A long inner shaft takes the drive of a robot's tool flange through the forearm. This is its rear end, the coupling between the motor and a steel tube. Distances are from the motor's face.

- Motor shaft: 24 mm across, 50 mm long, key 8 × 7 × 25 mm let in 4 mm deep. The motor must pull off by hand, straight back.
- Tube: its turned end is 39.5 mm across with a 32 mm bore. It reaches from 76 mm forward, 34 mm long, and stays joined for good.
- From 22 mm forward it turns inside a hollow shaft with a 52 mm bore.
- Torque 11 N m, peak 25 N m, both ways, at 2,960 rpm.
- Yearly need: 300.

Two joints of different kinds meet in one sleeve. The motor's side must slide, so its bore has 0.01 mm of play on the radius and a keyway. The tube's side is permanent, so its socket is 0.05 mm smaller than the tube across the diameter. That press fit gives about 27 MPa of pressure and holds some 250 N m at a friction of 0.12, ten times the peak.

The sleeve is 48 mm across, which leaves 2 mm all round inside the hollow shaft. It starts 8 mm from the motor's face and is 102 mm long. Round the socket the wall is 4.3 mm, so it is 42CrMo4, turned from both ends.

The keyway runs through the whole 68 mm of the motor's bore. The broach then comes out into the wider socket and needs no relief groove.

The model, in CadQuery:

```python
"""Flange shaft."""

import cadquery as cq

BIG, SMALL = 192, 155                   # square flanges
SHAFT = {BIG: 38, SMALL: 24}
KEY = {BIG: (10, 8, 40), SMALL: (8, 7, 25)}      # DIN 6885
KEY_PLAY = 0.08                         # of the hub's keyway, D10
KEY_DEPTH = {BIG: 5, SMALL: 4}
PRESS = 0.025                           # interference on a radius, of seats that hold by it alone
MOTOR5_X = 176


def half(points):
    """Half section of a piece that is turned about x: points (x, radius)."""
    return cq.Workplane("XZ").polyline(points).close()


SLIDES = 0.01                           # play on a radius, of seats that are pushed together by hand
BODY6 = 24
PLUG_R6 = 19.75
PLUG_LONG = 34
TUBE6_FROM = 100


def make_flange_shaft(raw=False):
    """Rear end of the inner shaft, on the motor's shaft. x runs along the axis toward the motor, whose face lies at x = 176. raw: turned, without the keyway."""
    end = MOTOR5_X - 8
    p = half([
        (TUBE6_FROM - PLUG_LONG, PLUG_R6 - PRESS),
        (TUBE6_FROM - PLUG_LONG, BODY6),
        (end, BODY6),
        (end, SHAFT[SMALL] / 2 + SLIDES),
        (TUBE6_FROM, SHAFT[SMALL] / 2 + SLIDES),
        (TUBE6_FROM, PLUG_R6 - PRESS),
    ]).revolve(360, (0, 0, 0), (1, 0, 0))
    if raw:
        return p
    wide, high, long = KEY[SMALL]
    keyway = (
        cq.Workplane("XY", origin=(TUBE6_FROM, SHAFT[SMALL] / 2 - KEY_DEPTH[SMALL], 0))
        .box(end - TUBE6_FROM, high + 0.2, wide + KEY_PLAY, centered=(False, False, True))
    )
    return p.cut(keyway)


result = make_flange_shaft()
```
